This is the outer left side of a bench instrument, 200 a year. It covers a flat metal wall and gives the instrument its side profile, which the front, top and rear covers follow.

Corners of that profile, as depth from the front, height above the bench and radius:
- (0, 14) R25
- (0, 166) R40
- (99.3, 379) R22
- (315.3, 379) R28
- (328, 14) R25

The wall has M4 threads, 4.8 mm deep, at (276, 361), (287, 32), (50, 32), (20, 142), (186, 359) and (104, 329). The panel comes off for service with a hexagon key. Button heads are 7.6 mm across and 2.2 mm high and must not stand proud.

Hands lift the instrument here, with about 85 N on this side. It is wiped daily with 70 % ethanol. It may add up to 15 mm to the width.

At 200 a year a mould this large is hard to pay for, so I rout the panel from 12 mm ABS sheet and paint it. One set-up from the outside cuts the profile, the holes and the relief.

Six screws share the 85 N lift, 14 N each. Each sits in a recess 9.5 mm across and 2.2 mm deep, so the button heads end flush. That leaves 9.8 mm of plastic under the head, and an M4 x 14 screw then reaches 4.2 mm into the 4.8 mm wall without coming through.

The outer edge is rounded to 2 mm for the hands. A field 5 mm deep follows the profile inside a rim of about 20 to 39 mm, with 30° flanks blended at 8 mm, so a cloth reaches every part of it. Seven millimetres remain there, and the inner face stays flat against the wall. Resistance of the paint to ethanol is to be tested.

The model, in CadQuery:

```python
"""Left panel."""

import math
import cadquery as cq

CLEAR = {3: 3.4, 4: 4.5, 5: 5.5}  # ISO 273 clearance holes
BOTTOM, KNEE, TOP, DEPTH = 14, 166, 379, 328
LEAN, REAR_LEAN = 25, 2
R_FOOT, R_KNEE, R_BROW, R_NAPE = 25, 40, 22, 28
BROW_Y = (TOP - KNEE) * math.tan(math.radians(LEAN))
NAPE_Y = DEPTH - (TOP - BOTTOM) * math.tan(math.radians(REAR_LEAN))
OUTLINE = [(0, BOTTOM, R_FOOT), (0, KNEE, R_KNEE), (BROW_Y, TOP, R_BROW), (NAPE_Y, TOP, R_NAPE), (DEPTH, BOTTOM, R_FOOT)]
PANEL_T = 12
FIELD_RIM, FIELD_R, FIELD_DEPTH, FIELD_SLOPE, FIELD_BLEND = (41, 38, 33, 22, 32), 16, 5, 30, 8
PANEL_EDGE, PANEL_RECESS_D, PANEL_RECESS = 2, 9.5, 2.2
SHARED_SPOTS = [(276, 361), (287, 32), (50, 32), (20, 142)]
LEFT_SPOTS = SHARED_SPOTS + [(186, 359), (104, 329)]


def shifted(corners, sides):
    """The corners (u, v) of a closed path, with each side moved to its right by its own distance."""
    count, moved = len(corners), []
    for k, corner in enumerate(corners):
        here = cq.Vector(*corner)
        come = (here - cq.Vector(*corners[k - 1])).normalized()
        go = (cq.Vector(*corners[(k + 1) % count]) - here).normalized()
        turn = come.cross(go).z
        step = (come * sides[k] - go * sides[k - 1]) * (1 / turn)
        moved.append((here.x + step.x, here.y + step.y))
    return moved


CORNERS = [(y, z) for y, z, _ in OUTLINE]
FIELD = shifted(CORNERS, FIELD_RIM)
OUTER = cq.Plane.named("YZ", origin=(-PANEL_T, 0, 0))  # the outer face, looking into the panel

panel = cq.Workplane(OUTER).polyline(CORNERS).close().extrude(PANEL_T)
for y, z, r in OUTLINE:
    panel = panel.edges(cq.selectors.NearestToPointSelector((-PANEL_T / 2, y, z))).fillet(r)
panel = panel.faces("<X").edges().fillet(PANEL_EDGE)

# sunken field with sloping sides
field = cq.Sketch().polygon(FIELD + FIELD[:1]).vertices().fillet(FIELD_R)
panel = panel.cut(cq.Workplane(OUTER).placeSketch(field).extrude(FIELD_DEPTH, taper=90 - FIELD_SLOPE))
floor = panel.faces("|X").faces(">X[1]").val()
rim = panel.faces("<X").val()
panel = panel.newObject(floor.Edges() + rim.innerWires()[0].Edges()).fillet(FIELD_BLEND)

# recessed screw holes
panel = panel.cut(cq.Workplane(OUTER).pushPoints(LEFT_SPOTS).circle(PANEL_RECESS_D / 2).extrude(PANEL_RECESS))
panel = panel.cut(cq.Workplane(OUTER).pushPoints(LEFT_SPOTS).circle(CLEAR[4] / 2).extrude(PANEL_T))

result = panel
```
